Once a servo is in its bay, its type should still be readable from the side when it is taken out again. This part carries that marking.

- It goes on the flat long side of an ABS case, between two seams 20.2 mm apart; the side is about 37 mm long between its rounded corners.
- It must not cover a seam, because the case opens there for service.
- The case is 19.6 mm wide and slides through a panel cut-out of 20.5 mm, so 0.4 mm of thickness is the most that can be allowed.
- Printed area: at least 14×8 mm.
- Handling with greasy fingers; no fasteners.
- 200,000 a year, at the lowest cost.

A film label adds almost nothing to the width and can carry any print, so one case mould serves without lettering of its own.

It is die cut from self-adhesive polyester, which stands grease and rubbing better than paper. At 0.1 mm it uses a quarter of the thickness allowed, and the case still slides through its cut-out.

The outline is 15.2×9 mm. That holds the 14×8 mm print with about half a millimetre of border, and leaves over 5 mm to each seam when the sticker is centred, so it can go on by hand without a jig.

The corners have a 0.5 mm radius, because sharp ones lift first when the case is handled.

CAD program (OpenSCAD, mm):

```openscad
// Side sticker.

$fn = 96;

LABEL_CORNER = 0.5;
STICKER = [15.2, 9];
STICKER_T = 0.1;

module rectangle_rounded(size, r) {
    offset(r = r)
        square([size[0] - 2 * r, size[1] - 2 * r], center = true);
}

linear_extrude(height = STICKER_T)
    rectangle_rounded(STICKER, LABEL_CORNER);
```
